- A pair of these hangs a 4.5 kg laser scanner below and ahead of a robot's front cross tube.
- Datum: rear lower edge of that tube, which is 30 mm deep and 40 mm high. Its rear face has two M6 threads, 11 and 29 mm up, for each hanger.
- The scanner has a vertical side plate with M6 threads 8 mm behind the datum, 78 and 128 mm below it. The plate's outer face is 6 mm inboard of the tube threads.
- The scanner's centre is about 80 mm ahead of the datum.
- A battery cradle begins 30 mm behind the datum.
- An electronics tray begins 8 mm behind the datum, its underside level with the tube's top.
- The floor is 238 mm below. Door thresholds jolt the robot.
- Twenty a year, the same for left and right.

Each hanger takes half the scanner: 22 N, 90 mm ahead of the upper limb's middle, or 2.0 N m. The tube screws run fore and aft while the plate screws run sideways, so a thick flat plate can take both without a bend or weld. It is laser cut from 12 mm 6061-T6, then drilled and tumbled.

The upper limb is 20 mm deep and lies behind the tube. Two 6.6 mm holes run through it edgewise. They leave 5.4 x 20 mm of metal, which sees 2,000/(5.4 × 20²/6) = 5.6 MPa, a wide margin for jolts.

Below the tube the plate widens forward to 34 mm. A 4 mm gap under the tube leaves room for the inner corner's 4 mm radius.

With 6 mm screw heads the top reaches 26 mm back, clear of the cradle. The plate ends 180 mm below the datum.

CAD program (FreeCAD, mm):

```python
"""Scanner hanger. From the rear lower edge of the front tube, x runs back and y up; z = 0 is the middle of the plate's thickness."""

import math

import FreeCAD as App
import Part
from FreeCAD import Vector

TUBE_W = 30
TUBE_H = 40
FRAME_Z = 258
FRAME_LOW = FRAME_Z - TUBE_H / 2
FRONT_TUBE_Y = -173
FRAME_END_Y = 325
SIDE_TUBE_Y = (FRONT_TUBE_Y + TUBE_W / 2, FRAME_END_Y)
BOLT_PAIR = (-9, 9)
HANGER_T, HANGER_Y, HANGER_LOW = 12, (-172, -138), 58
HANGER_SCREW_Y, HANGER_SCREW_Z = -150, (110, 160)
CLEAR = {3: 3.4, 4: 4.5, 5: 5.5, 6: 6.6, 8: 9}
X, Z = Vector(1, 0, 0), Vector(0, 0, 1)


def holes(d, spots):
    """Through holes along z."""
    return [Part.makeCylinder(d / 2, 200, Vector(x, y, -100), Z) for x, y in spots]


def outline(points):
    """A sketch through (u, v) or (u, v, corner radius)."""
    corners = [Vector(p[0], p[1], 0) for p in points]
    arcs, ends = [], []
    for i, p in enumerate(points):
        corner = corners[i]
        if len(p) == 2:
            arcs.append(None)
            ends.append((corner, corner))
            continue
        r = p[2]
        back = (corners[i - 1] - corner).normalize()
        ahead = (corners[(i + 1) % len(corners)] - corner).normalize()
        half = back.getAngle(ahead) / 2
        reach = r / math.tan(half)
        start, end = corner + back * reach, corner + ahead * reach
        middle = corner + (back + ahead).normalize() * (r / math.sin(half) - r)
        arcs.append(Part.Arc(start, middle, end).toShape())
        ends.append((start, end))
    edges = []
    for i, arc in enumerate(arcs):
        edges.append(Part.makeLine(ends[i - 1][1], ends[i][0]))
        if arc:
            edges.append(arc)
    return Part.Face(Part.Wire(edges))


y0, z0 = SIDE_TUBE_Y[0], FRAME_LOW
front, rear = (y - y0 for y in HANGER_Y)
profile = outline([(front, HANGER_LOW - z0, 3), (rear, HANGER_LOW - z0, 3), (rear, TUBE_H - 1, 3), (0, TUBE_H - 1), (0, -4, 4), (front, -4, 3)])
part = profile.translated(Z * (-HANGER_T / 2)).extrude(Z * HANGER_T)

cutters = holes(CLEAR[6], [(HANGER_SCREW_Y - y0, z - z0) for z in HANGER_SCREW_Z])
for z in BOLT_PAIR:
    cutters.append(Part.makeCylinder(CLEAR[6] / 2, rear + 2, Vector(-1, TUBE_H / 2 + z, 0), X))

result = part.cut(cutters)
Part.show(result)
```
